Four of these push the lifting frame of a shelf-carrying robot upward, one from each crank.
- Lower end: turns on a 20 mm shoulder of a crank's pin, 30 mm from the shaft.
- Upper end: turns on a 20 mm pin in the frame, 90 mm above the crank pin when both cranks hang down.
- Lengthwise on the pins, the part must pass between the crank shaft's end and the crank pin's head, which are 16.8 mm apart.
- It swings up to 19.5 degrees to one side and back, slowly, under as much as 6.3 kN of compression: 1000 kg on the deck, 100 mm off centre both lengthwise and sideways, and the lifted parts.
- No greasing in service.
- All four must match in length, or the frame jams on its guides.

The yearly need is 6,000.

A short strut under 6.3 kN is an easy load, so the joints decide the design. Dry composite bushes, 20 x 23 mm and 15 mm long, need no grease and see 6,300/(20 × 15) = 21 MPa. The link is as thick as they are long, 15 mm, which leaves 1.8 mm of play in the 16.8 mm space.

The outline is a plain slot shape, 36 mm wide, round both centres. That leaves 6.5 mm of steel beside each bush. Even if the whole load pulled instead of pushed, the eye would see 6,300/(2 × 6.5 × 15) = 32 MPa. S355 plate, laser-cut, is ample and cheap.

Equal length matters more than strength. The laser cuts only the outline; both 23 mm seats, 90 mm apart, are drilled and reamed in one set-up. They are chamfered on one face, from which the bushes are pressed in.

The part in FreeCAD (millimetres):

```python
"""Link."""

import FreeCAD as App
import Part
from FreeCAD import Vector

LINK_L = 90
LINK_T = 15
LINK_EYE = 36
PLAIN_BUSH_D = 23


def rounds(spots, d, z0, z1):
    """Upright cylinders from z0 to z1."""
    return [Part.makeCylinder(d / 2, z1 - z0, Vector(x, y, z0)) for x, y in spots]


def holes(part, spots, d, z0, z1):
    return part.cut(rounds(spots, d, z0, z1))


def countersinks(part, spots, d, z, way=-1):
    """90 degree cones, d across at height z."""
    return part.cut([Part.makeCone(d / 2, 0, d / 2, Vector(x, y, z), Vector(0, 0, way)) for x, y in spots])


r = LINK_EYE / 2
outline = Part.Wire([
    Part.LineSegment(Vector(r, 0, 0), Vector(r, LINK_L, 0)).toShape(),
    Part.Arc(Vector(r, LINK_L, 0), Vector(0, LINK_L + r, 0), Vector(-r, LINK_L, 0)).toShape(),
    Part.LineSegment(Vector(-r, LINK_L, 0), Vector(-r, 0, 0)).toShape(),
    Part.Arc(Vector(-r, 0, 0), Vector(0, -r, 0), Vector(r, 0, 0)).toShape(),
])
link = Part.Face(outline).extrude(Vector(0, 0, LINK_T))
link = holes(link, [(0, 0), (0, LINK_L)], PLAIN_BUSH_D, 0, LINK_T)
link = countersinks(link, [(0, 0), (0, LINK_L)], PLAIN_BUSH_D + 1, LINK_T)

result = link
Part.show(result)
```
